- Keeps a hand-set lifting fork from being pushed too close to a bed mover's deck, where fingers could be caught.
- The fork slides on a square bar: 25 mm, corners rounded to 1.5 mm. Datum: the bar's middle.
- Inner neighbour: a carriage plate, whose outer face lies at 98 mm.
- Outer neighbour: the fork's square sleeve, 35 mm outside and 25.4 mm inside. Its end must stop at 141 mm.
- In between, the bar passes an upright slot 32 mm wide, centred on it, and travels up and down there between brushes.
- The bar is highly stressed in twist, so it may have no hole, groove or weld.
- Load: a push by hand. 240 a year.

A pin or collar screw would need a hole or a dent in the bar, which is ruled out. A spacer around the bar does the job: it fills the 43 mm from carriage plate to sleeve, and the plate takes the push. Glue only keeps it in place.

The slot limits its thickness. With a bore of 25.3 mm for a thin film of glue and walls of 1.6 mm, it measures 28.5 mm outside and has 1.75 mm free at each side. Its end still overlaps the sleeve's by about 1.5 mm all round, enough for a push by hand.

A thin square tube in this size isn't stock, and a mould isn't worth it for so plain a part. Printed from PA12 powder it needs no tool, is tough, and slides softly past the brushes. The outer corners follow the bar's at a constant wall.

The part in CadQuery (millimetres):

```python
"""Fork stop. The bar runs along z; z = 0 is the end against the carriage plate, 98 mm from the bar's middle."""

import cadquery as cq

SLAB = 10
BAR = 25
CARRIAGE_X = 88
SLEEVE_L = 58
FORK_IN = 170
STOP_X, STOP_BORE, STOP_WALL = (CARRIAGE_X + SLAB, FORK_IN - SLEEVE_L / 2), BAR + 0.3, 1.6  # thin sleeves on the crossbar keep the forks a finger off the deck


def square_tube(w, h, wall, r, length):
    outer = cq.Workplane("XY").rect(w, h).extrude(length).edges("|Z").fillet(r)
    inner = cq.Workplane("XY").rect(w - 2 * wall, h - 2 * wall).extrude(length).edges("|Z").fillet(r - wall)
    return outer.cut(inner)


BAR_R = 1.5

stop = square_tube(STOP_BORE + 2 * STOP_WALL, STOP_BORE + 2 * STOP_WALL, STOP_WALL, BAR_R + STOP_WALL, STOP_X[1] - STOP_X[0])

result = stop
```
